Wanted: the blade of a suction fan wheel, 720 mm across, that moves wet air carrying some lint. Eight go on each wheel, so 160 a year.

- The wheel turns at 2,940 rpm.
- The blade hangs from the flat underside of a steel disc, 720 mm in diameter.
- At its inner end it meets a steel hub of 98 mm diameter, which reaches 84 mm below the disc.
- The casing's floor lies 61.2 mm below the disc; keep at least 5 mm clear.
- The casing's side wall comes as near as 387 mm to the axis.
- Lint should find no pocket to collect in.

A flat radial blade suits this wheel because the spin force lies in the blade's own plane and does not bend it. It also has no hollow side to hold lint.

The outline is a rectangle, 311 mm from the hub to the disc's rim and 54 mm high, which leaves 7.2 mm to the floor. In 3.04 mm sheet it weighs 0.40 kg. At 2,940 rpm it pulls outward with 0.40 × 0.2045 × 308² = 7.8 kN. Spread over the 311 mm edge at the disc, that is about 8 MPa in the sheet, and the inner end is welded to the hub as well.

S235 welds to disc and hub. The blade is cut flat, needs no bending, and is painted once the wheel is welded. A curved blade would be more efficient but would need forming.

The part in CadQuery (millimetres):

```python
"""Impeller blade."""

import cadquery as cq

SHEET = 3.04
IMPELLER_D = 720

BLADE_HEIGHT = 54
HUB_R = 49

result = (
    cq.Workplane("XY")
    .moveTo(HUB_R, -BLADE_HEIGHT)
    .rect(IMPELLER_D / 2 - HUB_R, BLADE_HEIGHT, centered=False)
    .extrude(SHEET)
)
```
